Five of these are needed a year. Each holds the motor and shaft of a flooded thruster in the middle of its duct. z runs along the shaft towards the propeller's free end.

- Duct: four recesses at 0, 90, 180 and 270 degrees, 8.4 wide, floor at radius 45, closed at z = -11 and open towards -z; a 3.2 mm radial hole in each at z = -16.
- Stator: bore 11, seat at z = -19, with a lead block 9 wide at 45 degrees, out to radius 17 and down to z = -30.7. Its 6.3 mm cable is already fitted.
- Two flanged sleeves, body 7 × 4, flange faces seated at z = -37 and 2, for a 5 mm shaft.
- Turning hub: 41 across, from z = -16.5 onward.
- Nose cone: 41 across, meets this part at z = -35, with a recess 15.9 across in its middle and screw holes at radius 14.5, at 135 and 315 degrees.

Thrust is 45 N either way and peak torque 0.5 N m. Water flows past and through.

Hub, bearing tube and arms have to be one piece if the shaft is to stay central in the duct. That shape prints well in PA12 powder with the tube upright. Printed bores aren't accurate enough for bearings, so a single bore runs right through and one pass of a 7 mm reamer lines up both seats. The bore is printed at 6.5 mm, because one printed at 7 mm would leave the reamer nothing to cut. Its mouths are 7.6 mm wide, so they still lead the sleeves in after reaming. The sleeves' bodies sit 35 mm apart, centre to centre.

The hub is 41 mm across and stops at z = -17.5, 1 mm short of the turning hub. Four arms, 4.4 mm thick and 16 mm deep at the root, face the flow edge-on. At peak torque each end takes 0.5/4/0.045 = 2.8 N, which bends the root by only 2 to 3 MPa. Their ends are 8 mm wide and have pilots for radial tapping screws.

The stator goes over a 10.7 mm stem, which leaves room for glue, and two ribs key its lead block. The 7 mm cable slot is open to the rim, because the cable goes in with the stator.

CAD program (build123d, mm):

```python
"""Motor base. Hub, bearing tube and four streamlined arms."""

from build123d import *

PILOT_D = 2.3  # for 2.9 tapping screws
SIDES = (-1, 1)  # of the stator's lead block
POD_D = 41
SHOE_R = 45
SHOE_W = 8
SHOE_Z = -16
SHOE_L = 10
HUB_Z, HUB_WEB, HUB_RIM_Z, HUB_BORE, HUB_BOSS_D, HUB_BOSS_H = -35, 4, -17.5, 36, 15.6, 2
STEM_D = 10.7
STEM_END_Z = 2
STATOR_SEAT_Z = -19
SLEEVE_D = 7
PRINTED_BORE_D = 6.5  # reamed to SLEEVE_D after printing
NOSE_SCREW_R = 14.5
LEAD_ANGLE, LEAD_Z, LEAD_R, LEAD_W, LEAD_SLOT = 45, -27, 17, 9, 7  # where the cable meets the stator
NOSE_SLEEVE_Z = HUB_Z - HUB_BOSS_H


def half_section(points):
    """The (r, z) half section of a round piece."""
    with BuildSketch(Plane.XZ) as section:
        Polygon(*points, align=None)
    return section.sketch


UP = (Align.CENTER, Align.CENTER, Align.MIN)
DOWN = (Align.CENTER, Align.CENTER, Align.MAX)
CUT = Mode.SUBTRACT

floor, r = HUB_Z + HUB_WEB, POD_D / 2
with BuildPart() as base:
    with BuildSketch(Plane.XY.offset(HUB_Z)):
        Circle(r)
    extrude(amount=HUB_RIM_Z - HUB_Z)
    for angle in range(0, 360, 90):
        side = Plane.YZ.rotated((0, 0, angle))
        for reach, z, chord in ((r - 2, HUB_Z + 8.5, 16), (SHOE_R - 6.5, SHOE_Z - 0.6, 8)):
            with BuildSketch(side.offset(reach)):
                with Locations((0, z)):
                    Ellipse(2.2, chord / 2)
        loft()
        with BuildSketch(Plane.XZ.rotated((0, 0, angle))):
            Polygon((SHOE_R - 9, SHOE_Z - 2), (SHOE_R - 7, SHOE_Z - SHOE_L / 2), (SHOE_R, SHOE_Z - SHOE_L / 2), (SHOE_R, SHOE_Z + SHOE_L / 2 - 0.6), (SHOE_R - 0.6, SHOE_Z + SHOE_L / 2),
                    (SHOE_R - 7, SHOE_Z + SHOE_L / 2), (SHOE_R - 9, SHOE_Z + 2), align=None)
        extrude(amount=SHOE_W / 2, both=True)
        with Locations(side.offset(SHOE_R) * Pos(0, SHOE_Z)):
            Cylinder(PILOT_D / 2, 7.7, align=DOWN, mode=CUT)
    with Locations((0, 0, floor)):
        Cylinder(HUB_BORE / 2, HUB_RIM_Z - floor, align=UP, mode=CUT)
    revolve(half_section([(0, NOSE_SLEEVE_Z), (HUB_BOSS_D / 2 - 0.5, NOSE_SLEEVE_Z), (HUB_BOSS_D / 2, NOSE_SLEEVE_Z + 0.5), (HUB_BOSS_D / 2, floor), (7, floor), (7, STATOR_SEAT_Z), (STEM_D / 2, STATOR_SEAT_Z),
                          (STEM_D / 2, STEM_END_Z - 0.5), (STEM_D / 2 - 0.5, STEM_END_Z), (0, STEM_END_Z)]), axis=Axis.Z)
    bore, mouth = PRINTED_BORE_D / 2, SLEEVE_D / 2 + 0.3  # one bore, once reamed, seats both sleeves
    slope = mouth - bore  # 45 degrees
    revolve(half_section([(0, NOSE_SLEEVE_Z), (mouth, NOSE_SLEEVE_Z), (bore, NOSE_SLEEVE_Z + slope), (bore, STEM_END_Z - slope), (mouth, STEM_END_Z), (0, STEM_END_Z)]), axis=Axis.Z, mode=CUT)
    with BuildSketch(Plane.XY.offset(floor)):
        with PolarLocations(NOSE_SCREW_R, 2, start_angle=LEAD_ANGLE + 90):
            Circle(3.8)
        with Locations(Rot(Z=LEAD_ANGLE)):  # two ribs key the stator's lead block
            with Locations(*[(14.5, s * (LEAD_W / 2 + 1.2)) for s in SIDES]):
                Rectangle(8, 2)
    extrude(amount=8)
    with Locations((0, 0, HUB_Z)):
        with PolarLocations(NOSE_SCREW_R, 2, start_angle=LEAD_ANGLE + 90):
            Cylinder(PILOT_D / 2, 10.5, align=UP, mode=CUT)
    with BuildSketch(Plane.YZ.rotated((0, 0, LEAD_ANGLE)).offset(LEAD_R)):  # open to the rim: the cable goes in with the stator
        with Locations((0, HUB_RIM_Z)):
            SlotCenterToCenter(2 * (HUB_RIM_Z - LEAD_Z), LEAD_SLOT, rotation=90)
    extrude(amount=5, mode=CUT)

result = base.part
```
